Inside a robot's wrist fork, a round opening 116 mm across leads to the motor bay and has to be closed against dust and fingers, yet opened for service. The wall around it is 146 mm wide and 124 high, but its upper and lower edges are rounded by 8 mm, which leaves 118 mm of the height flat. It has M5 threads 6 mm deep on 122 × 98 mm, centred on the opening. A tilting hub with grease fittings turns about 40 mm in front of the wall, but at the ends of its swing its nose passes the middle of the wall's upper and lower edges by only 8 mm. No load acts on the cover beyond a knock in handling. The room needs IP40, and 300 covers are used each year.

Nothing loads this cover, so it is a flat blank of 2 mm DC01, laser-cut and powder coated. It needs no fold: four screws near the corners hold it flat. Its 2 mm leave about 7 mm to the passing nose, and the low button heads stand in the corners, further from it.

The size is 140 × 120 mm. That leaves 3 mm at each side, so it drops in without scraping the fork. Above and below, it ends 2 mm short of the wall's edges, but 1 mm past the flat, where the rounding opens a gap of less than 0.1 mm. The cover overlaps the opening there by only 2 mm, of which 1 mm lies on flat wall, and that is its weak place. The 5.5 mm holes allow little shift, so the overlap remains. The corners are rounded by 8 mm. There is no gasket, and IP40 is to be tested.

CAD program (build123d, mm):

```python
"""Bay cover."""

import math
from build123d import *

CLEAR = {4: 4.5, 5: 5.5, 6: 6.6, 8: 9, 10: 11, 12: 13.5, 14: 15.5, 16: 17.5, 20: 22}
SHEET = 2
BAY_COVER = (140, 120)
BAY_SCREWS = (122, 98)


def corners(size, centre=(0, 0)):
    return sorted({(centre[0] + sx * size[0] / 2, centre[1] + sy * size[1] / 2) for sx in (1, -1) for sy in (1, -1)})


def outline(points):
    """A face in XY through corners (x, y) or (x, y, radius)."""
    edges, marks = [], []
    for k, p in enumerate(points):
        here, before, after = (Vector(*q[:2]) for q in (p, points[k - 1], points[(k + 1) % len(points)]))
        if len(p) == 2:
            marks.append((here, None, here))
            continue
        u, v = (before - here).normalized(), (after - here).normalized()
        half = math.radians(u.get_angle(v)) / 2
        marks.append((here + u * (p[2] / math.tan(half)), here + (u + v).normalized() * (p[2] / math.sin(half) - p[2]), here + v * (p[2] / math.tan(half))))
    for (start, middle, end), following in zip(marks, marks[1:] + marks[:1]):
        edges += [Edge.make_three_point_arc(start, middle, end)] if middle is not None else []
        edges += [Edge.make_line(end, following[0])] if (end - following[0]).length > 1e-6 else []
    face = Face(Wire(edges))
    return face if face.normal_at().Z > 0 else -face


def rounded_box(width, height, radius, centre=(0, 0)):
    return outline([(centre[0] + sx * width / 2, centre[1] + sy * height / 2, radius) for sx, sy in ((1, 1), (-1, 1), (-1, -1), (1, -1))])


shape = rounded_box(*BAY_COVER, 8)
thickness = SHEET
holes = [(corners(BAY_SCREWS), CLEAR[5])]

with BuildPart() as part:
    extrude(shape, thickness, dir=(0, 0, 1))
    for at, d in holes:
        with Locations(*at):
            Hole(d / 2)

result = part.part
```
